The dust bin of a robot vacuum drops into this well. Datum: the robot's centre, y forward, z from the floor, in mm.

- Bin at z 77: x ±64, y -53 to 16.5, corners 8, drafted 0.6°. Underside z 26, stepping up to 50.6 ahead of y -10.
- Its lid's catches, with the bin's ledges that they hook under, stand up to 2.7 beyond both ends at y -18, 16 wide, down to z 64.4. They open by moving 0.8 outward, and must not open in the well.
- Dirty air enters the step from below: x -24.5 to 29.5, y -2 to 9.
- In the rear wall, the fan sucks at x -14, z 50.5, through Ø23. A door of 21 x 26.5, centred at x 33, z 44.3, swings out.
- Foam of 3 seals the step and the rear wall, squeezed to 2.
- The brush head's hinge pins, Ø6, at y -20, z 16.4, x 38 and -56, each 13 long, lie in open half bearings and need upper halves.
- Chassis screw seats: (51, -22.5) and (0, -56.4), z 15.6.
- 60,000 yearly.

The well is a stepped ABS tub with 1.8 mm walls that follows the bin at 0.8 mm. At the rear it stands 2 mm off, which squeezes the 3 mm foam by a third. Two ribs on the front wall push the bin back on to that foam; their tops slope over nearly 7 mm, so the bin finds its way in.

Niches at both ends take the lid's catches and leave each 0.2 mm while the bin stands in the middle. They need 0.8 mm to open. Nothing centres the bin endways: slid 0.2 mm against one niche, it leaves the other catch 0.4 mm, so the bin stays locked to its lid until it is out. Niches that left 0.5 mm at each end would leave 1.0 mm at one, and that catch could open in the well.

Under the floor hang the upper halves of the brush head's bearings. Screwing the well down therefore closes the hinge, without extra caps. Two bosses reach down to the chassis's seats for screws from below.

The rear wall has a round window of Ø26 for the fan and one of 23 x 28 mm for the door. One slide forms both, with the top of the rear boss; the rest draws straight.

The part in build123d (millimetres):

```python
"""Bin well."""

import functools
import math
from build123d import *
from build123d.topology.shape_core import SkipClean

WALL = 2.4
FINE = 0.6
SEAT_Z = 79.4  # the robot's own lid lies at this height, above the well
CEILING = SEAT_Z - WALL
PILOT_L = 2.3
WELL_SCREWS = [(51, -22.5), (0, -56.4)]
MOUTH = (-81, 86)
ROLLER_X = sum(MOUTH) / 2
THROAT = (ROLLER_X - 27, ROLLER_X + 27, -2, 9)
THROAT_TOP = 48.6
SPLIT_Z = 16.4
HEAD_HINGE, HEAD_ARMS, HEAD_PIN_D = (-20, SPLIT_Z), (38, -56), 6  # y and z; x of its two arms
BIN = (-64, 64, -53, 16.5)
BIN_Z = 26
STEP_Y = -10
BIN_CATCH_Y = -18
BIN_CATCH_Z = 68
PORT = (24, 42, 34, 56)
DOOR_Z = 31
BLOWER_X = -14
BLOWER_Z = 50.5


def polar(radius, degrees, about=(0, 0)):
    return (about[0] + radius * math.cos(math.radians(degrees)), about[1] + radius * math.sin(math.radians(degrees)))


def poly(points, r=0):
    """r rounds all corners; a point's third number rounds that one."""
    with BuildSketch() as outline:
        area = sum(a[0] * b[1] - a[1] * b[0] for a, b in zip(points, [*points[1:], points[0]]))
        Polygon(*(p[:2] for p in (points if area > 0 else points[::-1])), align=None)
        if r:
            fillet(outline.vertices(), r)
        for x, y, radius in (p for p in points if len(p) == 3):
            fillet(outline.vertices().sort_by_distance((x, y))[0], radius)
    return outline.sketch


def rect(x0, x1, y0, y1, r=0):
    return poly([(x0, y0), (x1, y0), (x1, y1), (x0, y1)], r)


def disc(d, *centres):
    with BuildSketch() as outline:
        with Locations(*(centres or [(0, 0)])):
            Circle(d / 2)
    return outline.sketch


def drafted(outline, z0, z1, angle=FINE):
    """The outline carried from z0 to z1. It narrows on the way by the draft angle, or widens if that is negative."""
    solids = []
    for face in outline.faces():
        solid = Solid.extrude(Pos(0, 0, z0) * face, (0, 0, z1 - z0))
        if angle:
            sides = [f for f in solid.faces() if abs(f.normal_at().Z) < 0.5]
            solid = solid.draft(sides, Plane((0, 0, z0), z_dir=(0, 0, z1 - z0)), angle)
        solids.append(solid)
    return solids[0] if len(solids) == 1 else Part(solids)


def level(shapes, z):
    """Those faces or edges that lie flat at that height."""
    return [shape for shape in shapes if abs(shape.center().Z - z) < 0.001 and shape.bounding_box().size.Z < 0.001]


def across(profile, x0, x1):
    """The profile (y, z), or an outline in that plane, carried along x."""
    return Plane.YZ * drafted(poly(profile) if isinstance(profile, list) else profile, x0, x1, 0)


def pocket(outline, z0, z1, angle=FINE, on=Plane.XY):
    """z0 is the mouth."""
    cut(on * drafted(outline, z0, z1, angle))


def pins(centres, d, z0, z1, angle=0, on=Plane.XY):
    one = drafted(disc(d), z0, z1, angle)
    return [on * (Pos(*c) * one) for c in centres]


def posts(centres, d, z0, z1, angle=FINE, on=Plane.XY):
    add(pins(centres, d, z0, z1, angle, on))


def cut(*solids):
    with SkipClean():
        add(list(solids), clean=False, mode=Mode.SUBTRACT)


def facing(degrees):
    """An upright plane through the body's axis: its y is up, its z points outward at that angle."""
    return Plane((0, 0, 0), x_dir=(*polar(1, degrees + 90), 0), z_dir=(*polar(1, degrees), 0))


REAR = facing(270)


def head_bearings(z0):
    """Walls beside the arms of the brush head, from z0 to its hinge, each with half a bore."""
    y, z = HEAD_HINGE
    return [drafted(Pos(x + i * 5.4, y) * rect(-1.1, 1.1, -5.2, 5.2), z0, z) - across(disc(HEAD_PIN_D + 0.25, HEAD_HINGE), x - 10, x + 10) for x in HEAD_ARMS for i in (-1, 1)]


def bin_outline(gap, behind=0):
    return rect(BIN[0] - gap, BIN[1] + gap, BIN[2] - gap - behind, BIN[3] + gap, 8 + gap)


def at_bin_ends(x0, x1, half):
    """An outline at each of the bin's catches, from x0 to x1 beyond its end."""
    return [rect(i * (BIN[1] + x0), i * (BIN[1] + x1), BIN_CATCH_Y - half, BIN_CATCH_Y + half) for i in (-1, 1)]


def throat(more):
    x0, x1, y0, y1 = THROAT
    return rect(x0 - more, x1 + more, y0 - more, y1 + more, 1.5 + more)


def stepped(outline, floor, gap, z, r, step_r):
    """The shape of a tub whose floor steps up to z over the roller's throat. r rounds its edges, and step_r the corner under the step."""
    tub = drafted(outline, CEILING, floor) - across([(STEP_Y + gap - 0.3, 0), (STEP_Y + gap + 0.45, z, step_r), (30, z), (30, 0)], -80, 80)
    return tub.fillet(r, tub.edges() - level(tub.edges(), CEILING))


def door(more=0, higher=0):
    """The outline of the bin's emptying door."""
    return rect(PORT[0] - 1.5 - more, PORT[1] + 1.5 + more, DOOR_Z - more / 2, PORT[3] + 1.5 + more + higher, 2 + more)


WELL_Z = BIN_Z - 2


@functools.cache
def bin_well_body():
    """The well without its rear windows."""
    inner = 0.9
    with BuildPart() as well:
        add([stepped(bin_outline(2.6, 1.2), WELL_Z, 2.4, THROAT_TOP - 1.8, inner + 1.8, inner), *(drafted(niche, CEILING, BIN_CATCH_Z - 6.4) for niche in at_bin_ends(1, 4.5, 11.2)), *head_bearings(WELL_Z + 1)])
        cut(*(drafted(niche, CEILING, BIN_CATCH_Z - 4.8) for niche in at_bin_ends(0, 2.9, 9.6)))  # leaves a catch of the lid 0.4 at most, too little to open
        ribs = [rect(i * 45 - 1, i * 45 + 1, BIN[3] + 0.1, BIN[3] + 2) for i in (-1, 1)]  # they press the bin back on its gasket
        cut(stepped(bin_outline(0.8, 1.2), BIN_Z, 0.6, THROAT_TOP, inner, inner + 1.8) - [drafted(rib, CEILING, BIN_Z, -FINE) for rib in ribs])
        cut(across([(BIN[3] - 0.1, CEILING), (BIN[3] - 0.1, CEILING - 8), (BIN[3] + 0.75, CEILING)], -50, 50))
        posts(WELL_SCREWS, 6.4, BIN_Z, 15.6)
        cut(*pins(WELL_SCREWS, PILOT_L, 15, WELL_Z + 0.6), drafted(throat(0), THROAT_TOP - 2, THROAT_TOP + 0.1, 0))
    return well.part


with BuildPart() as well:
    add(bin_well_body())
    pocket(door(1) + disc(26, (BLOWER_X, BLOWER_Z)), 60, 52, 0, REAR)

result = well.part
```
